A fuse link's copper tail is fixed to the side of a brass ring, 15 mm tall, in an outdoor fuse carrier. This part presses it there. Distances are sideways from an M5 tapped hole in the ring.

- The tail runs up a channel 3 mm deep, from 12 mm on one side of the hole to 3.5 mm on the other. The tail's middle is at 6.5 mm on the first side.
- Past the channel's near edge is a flat ledge, 3.3 mm wide and level with the channel's top. At the far edge a wall stands 2.9 mm above that level.
- The tail is 25 mm² fine-stranded rope, 6.5 mm across before it is flattened. Some tails are thinner.
- It pulls with 33 N and carries 100 A.
- The fitter has one hand free.
- The part must stay within the ring's height.
- 20,000 a year.

The plate works as a lever. Its heel rests on the ledge, its toe lies on the tail, and an M5 bolt pulls between them. At 2 N m the bolt gives 2 / (0.2 × 0.005) = 2,000 N. The ledge's middle is 5.2 mm from the bolt and the tail's 6.5 mm, so the tail gets 2,000 × 5.2 / 11.7 = 890 N. At a friction of 0.2 on its two sides, that holds about 350 N against a pull of 33 N.

It is blanked flat from 3 mm stainless steel, which needs no coating outdoors.

It measures 19 by 14.6 mm. The toe's edge stops 0.3 mm from the channel's wall, which keeps the plate from turning more than about 7 degrees, so one hand can tighten the bolt. Set straight, its 14.6 mm side stays within the ring's height. The 5.5 mm hole lets the plate tip onto a thinner tail.

The model, in CadQuery:

```python
"""Clamp plate. A lever over the tail, which tips down to a gap of 1.5 on thinner ones; the origin is under the bolt."""

import cadquery as cq

M5_CLEAR = 5.5
SEAT_FROM = -5.5
CLAMP_Y, CLAMP_L, CLAMP_W, CLAMP_T, CLAMP_PLAY, CLAMP_CORNER = 6.5, 19, 14.6, 3, 0.3, 2

result = (
    cq.Workplane("XY")
    .center(0, SEAT_FROM + CLAMP_PLAY + CLAMP_L / 2 - CLAMP_Y)
    .box(CLAMP_W, CLAMP_L, CLAMP_T, centered=(True, True, False))
    .edges("|Z")
    .fillet(CLAMP_CORNER)
    .faces(">Z")
    .workplane(origin=(0, 0, 0))
    .hole(M5_CLEAR)
)
```
